Twelve transistors in a drone's motor controller must shed 80 W into the aluminium lid above them.

Datum: the centre of the transistor group, x along the controller.
- Packages are 8 × 8 mm with bare metal backs at up to 59 V, the full charge of the 52 V battery. Together they span 49 × 47 mm.
- The lid has a flat land of 55 × 49 mm over them. With the lid screwed down, the gap is 1.1 mm.
- Two screw bosses, 7 mm across, stand at x 0, y ±26.
- The lid is open to touch, so no current may reach it.
- Temperature rise across the gap: 25 K at most.
- Package heights vary a little; none may be pressed hard.
- 80,000 a year, placed by hand.

The gap has to conduct heat, insulate, and give way to uneven packages. A soft ceramic-filled silicone sheet of 6 W/mK does all three, and a steel-rule die cuts it cheaply.

Only the metal backs count as area: 12 × 64 = 768 mm². Across 1.1 mm the resistance is 0.0011 / (6 × 0.000768) = 0.24 K/W, so 80 W gives 19 K.

The sheet is 1.5 mm thick when free. Shutting the lid squeezes it by about a quarter, enough to wet every package without loading the solder joints.

At 54 × 48 mm it overlaps the outermost packages by 2.5 mm lengthwise and 0.5 mm across, and stays within the lid's land. Two 8 mm round notches in the long edges clear the bosses. They also locate the pad, so it can't be placed off centre. The corners have a 3 mm radius.

The model, in CadQuery:

```python
"""Thermal pad. Soft ceramic-filled gap pad, 6 W/mK, squeezed between the lid and the metal backs of the rotor's transistors."""

import cadquery as cq

SIDES = (1, -1)
ESC_BOARD_SCREWS = [(x, s * 26) for x in (-72, 31.5, 72) for s in SIDES]
THERMAL_PAD = (54, 48, 3)
GAP_PAD_X = 31.5
GAP_PAD_T = 1.5
GAP_PAD_NOTCHES = [(0, y) for x, y in ESC_BOARD_SCREWS if x == GAP_PAD_X]

width, height, radius = THERMAL_PAD

result = (
    cq.Workplane("XY")
    .rect(width, height)
    .extrude(GAP_PAD_T)
    .edges("|Z")
    .fillet(radius)
    .faces(">Z")
    .workplane(origin=(0, 0, GAP_PAD_T))
    .pushPoints(GAP_PAD_NOTCHES)
    .hole(8)
)
```
